One end of a carrier's lift unit rests on two short links that let the chassis flex below it; 600 a year. The lower 20 mm pin stands out of a fixed block. The upper one is 64 mm higher and 30 mm nearer the drive axle, and stands out of the lift's side plate, facing the other way. Block and side plate are 14 mm apart, and the link works between them. It carries up to 2.9 kN in compression during a stop and rocks slowly as the floor changes. The hall is dry, and nobody will grease it.

Pins 64 up and 30 across give a link 70.7 between centres. In compression a straight bar 28 x 10 sees only 2,900 / 280 = 10 MPa, so the bearings decide the size. Each eye takes a flanged dry bush 20 x 23 with 10 mm in the bore: 2,900 / (20 x 10) = 14.5 MPa, easy for a slow rocking joint.

Ten millimetres of S355 leaves 2 mm each side of the link, for a 1.5 flange and 0.5 of play. The pins come from opposite sides, so one bush goes in from each face. I chamfer both bores by 1.5 on both faces; each flange then lies flat, and the bare link has no wrong way round at the press. Once bushed it has one: each flange must face the part that its pin stands out of.

The eyes have a radius of 19, which leaves 7.5 round each bore. Links are laser-cut, bored and zinc-plated.

CAD program (build123d, mm):

```python
"""Swing link, laid flat: the lower eye is at the origin, and the upper one lies along x."""

import math
from build123d import *

LINK_T = 10
BUSH_WALL = 1.5
PIN_BUSH = 23
EYE_R = 19
BASE_Y, BASE_PIVOT_Z = 200, 74
SWING_TOP = (170, 138)  # y from the drive axle, z from the floor; the links lean toward the axle, which puts half of the weight on the drive wheels
SWING_LINK_L = math.dist(SWING_TOP, (BASE_Y, BASE_PIVOT_Z))
BUSH_CHAMFER = BUSH_WALL


def holes(points, diameter):
    """Round holes in the sketch at hand."""
    with Locations(*points):
        Circle(diameter / 2, mode=Mode.SUBTRACT)


def mouths(part, *diameters, z=None):
    """Edges of the bores of these diameters, on one face or on both."""
    return [e for e in part.edges().filter_by(GeomType.CIRCLE) if e.is_closed and any(abs(2 * e.radius - d) < 0.01 for d in diameters) and (z is None or abs(e.center().Z - z) < 0.01)]


length = SWING_LINK_L
width = 28
lead_in_z = None

with BuildPart() as part:
    with BuildSketch() as outline:
        Rectangle(length, width, align=(Align.MIN, Align.CENTER))
        with Locations((0, 0), (length, 0)):
            Circle(EYE_R)
        fillet([v for v in outline.vertices() if abs(abs(v.Y) - width / 2) < 0.01], 12)
        holes([(0, 0), (length, 0)], PIN_BUSH)
    extrude(amount=LINK_T)
    chamfer(mouths(part, PIN_BUSH, z=lead_in_z), BUSH_CHAMFER)

result = part.part
```
